Each front caster of a robotic mower swivels on an upright stem, which must also tell the controller when the nose is lifted. Heights are above the ground, on the swivel axis.

- Two flanged bushes of 12 mm bore sit in the deck. The lower one's bottom face is at 120 and the upper one's top face at 151.
- The caster's fork has a flat top at 117 with a 6.4 mm hole; an M6 screw comes up through it.
- A Hall switch hangs over the stem with its face at 171. It needs a magnet, 8 mm across and 3 mm thick, 8 mm below it while the mower stands on its wheels.
- When the nose is lifted, the caster must drop 6 mm and no further.

The axle is 37 mm behind the stem and 55 above ground. It brings 120 N rearward and 70 N upward. Mud and rain; 8,000 a year.

Bending is worst where the stem enters the lower bush, 65 mm above the axle: 120 × 65 + 70 × 37 = 10.4 N m. The M6 thread hollows the stem there, and an 11.95 mm round with a 6 mm hole sees 66 MPa. Stainless 303 carries that and doesn't rust into its bushes. It is also hardly magnetic, so it doesn't draw the field away from the switch.

The stem is turned from bar. A collar 19 mm across and 3 mm thick fills the space between fork and bush. It takes the weight and gives the fork a broad seat.

A groove for a 9 mm retaining clip starts at 157. The clip meets the upper bush after exactly 6 mm of drop.

The top is at 163, with a pocket 3 mm deep in which the magnet is glued flush. That sets the 8 mm gap, which grows to 14 when the nose is lifted. The thread is 16 mm deep and ends far below the groove.

The part in FreeCAD (millimetres):

```python
"""Caster stem."""

import FreeCAD as App
import Part
from FreeCAD import Vector

MAGNET_D = 8
MAGNET_H = 3
DROP = 6
FORK_TOP = 117
STEM_D, STEM_COLLAR, STEM_TOP, CASTER_BOSS = 11.95, 120, 163, (121, 150)
STEM_GROOVE = (9, CASTER_BOSS[1] + 1 + DROP, 1.15)  # DIN 6799, size 9


r, (groove, low, width) = STEM_D / 2, STEM_GROOVE
stem = Part.makeCylinder(r, STEM_TOP - STEM_COLLAR, Vector(0, 0, STEM_COLLAR))
stem = stem.makeChamfer(0.5, [e for e in stem.Edges if e.BoundBox.ZMin > STEM_TOP - 0.01])
collar = Part.makeCylinder(9.5, STEM_COLLAR - FORK_TOP, Vector(0, 0, FORK_TOP))
stem = stem.fuse(collar).removeSplitter()

ring = Part.makeCylinder(r + 1, width, Vector(0, 0, low)).cut(Part.makeCylinder(groove / 2, width, Vector(0, 0, low)))
magnet = Part.makeCylinder(MAGNET_D / 2 + 0.025, MAGNET_H, Vector(0, 0, STEM_TOP - MAGNET_H))
bore = Part.makeCylinder(3, 16, Vector(0, 0, FORK_TOP))  # M6
stem = stem.cut(ring).cut(magnet).cut(bore)

result = stem
Part.show(result)
```
